- Job: the fixed outer track of a ball bearing. Datum: bearing axis and mid-plane.
- Housing: 62 H7 bore, shoulder opening up to 56.4 mm diameter, corner fillet up to 1 mm. Ring width 16 mm.
- Balls: nine of 9.525 mm on a 46.5 mm pitch circle. Radial play 0.012 mm on diameter, half of it at this ring.
- Axial float under 0.2 mm at 0.020 mm play; the inner track's groove radius is 4.95 mm.
- Cage: reaches 50.7 mm diameter and floats about 0.3 mm.
- Filling: balls enter with the inner ring (40.2 mm shoulders) 5 mm aside.
- Later shields, either end: pass a 54 mm mouth, seat 2.3 mm below the face, spring out to 55 mm.
- Loads: 11.2 kN radial, up to 6,220 N on one ball; 5.6 kN thrust either way.
- Oiled, -20 to 100 °C.
- 500,000 a year.

Rolling contact under 6,220 N on one ball calls for hardened bearing steel: 100Cr6 at 62 HRC. The ring is forged, turned from both ends, hardened, then ground on faces, outside and raceway.

The raceway bottom is 46.5 + 9.525 + 0.006 = 56.031 mm in diameter, which leaves 2.98 mm of steel behind it. A 5.0 mm groove radius keeps float to 0.18 mm at the loosest play. The 52.2 mm shoulders make the groove 1.92 mm deep for thrust, clear the cage by 0.75 mm, and leave an 11 mm gap for filling.

Both ends are alike. A 0.9 mm lip with an undercut behind it holds a shield, and a 0.15 mm chamfer breaks the lip's edge. Outside, a 10° taper leads into the housing and a 1.1 mm radius clears its fillet. Face grinding shortens that corner, so the finished width must stay at 15.92 mm or more.

CAD program (CadQuery, mm):

```python
"""Outer ring."""

from math import radians, tan
import cadquery as cq

OUTSIDE = 62
WIDTH = 16
FACE = WIDTH / 2
BALL_D = 9.525  # 3/8 inch, ISO 3290 grade G10, bought lapped and sorted into gauges
PITCH_D = 46.5
PLAY = 0.012  # radial clearance, normal class of ISO 5753, set by the choice of ball gauge
OUTER_GROOVE_R = 5.0
OUTER_RACE_D = PITCH_D + BALL_D + PLAY / 2
OUTER_SHOULDER_D = 52.2
OUTER_CORNER_R = 1.1
LEAD_IN, LEAD_IN_ANGLE = 2.2, 10  # taper between each corner and the ground outside
RECESS_D, RECESS_DEPTH, LIP = 54, 2.3, 0.9  # seat for the shield of closed versions
LIP_CHAMFER = 0.15
UNDERCUT_ANGLE, UNDERCUT_R = 35, 0.5  # groove behind the lip

shoulder, mouth, rim = OUTER_SHOULDER_D / 2, RECESS_D / 2, OUTSIDE / 2
corner = (rim - LEAD_IN * tan(radians(LEAD_IN_ANGLE)), FACE)
undercut = (mouth + (RECESS_DEPTH - LIP) * tan(radians(UNDERCUT_ANGLE)), FACE - RECESS_DEPTH)

section = (
    cq.Sketch()
    .polygon([
        (shoulder, 0), (rim, 0), (rim, FACE - LEAD_IN), corner, (mouth, FACE), (mouth, FACE - LIP),
        undercut, (shoulder, FACE - RECESS_DEPTH), (shoulder, 0),
    ])
    .vertices(cq.selectors.NearestToPointSelector((*corner, 0)))
    .fillet(OUTER_CORNER_R)
    .reset()
    .vertices(cq.selectors.NearestToPointSelector((*undercut, 0)))
    .fillet(UNDERCUT_R)
    .reset()
    .vertices(cq.selectors.NearestToPointSelector((mouth, FACE, 0)))
    .chamfer(LIP_CHAMFER)
    .reset()
)

groove = (
    cq.Workplane("XZ")
    .moveTo(OUTER_RACE_D / 2 - OUTER_GROOVE_R, 0)
    .circle(OUTER_GROOVE_R)
    .revolve(360, (0, 0, 0), (0, 1, 0))
)

ring = (
    cq.Workplane("XZ")
    .placeSketch(section)
    .revolve(360, (0, 0, 0), (0, 1, 0))
    .mirror("XY", union=True)  # the same recess on the far side
    .cut(groove)
)

result = ring
```
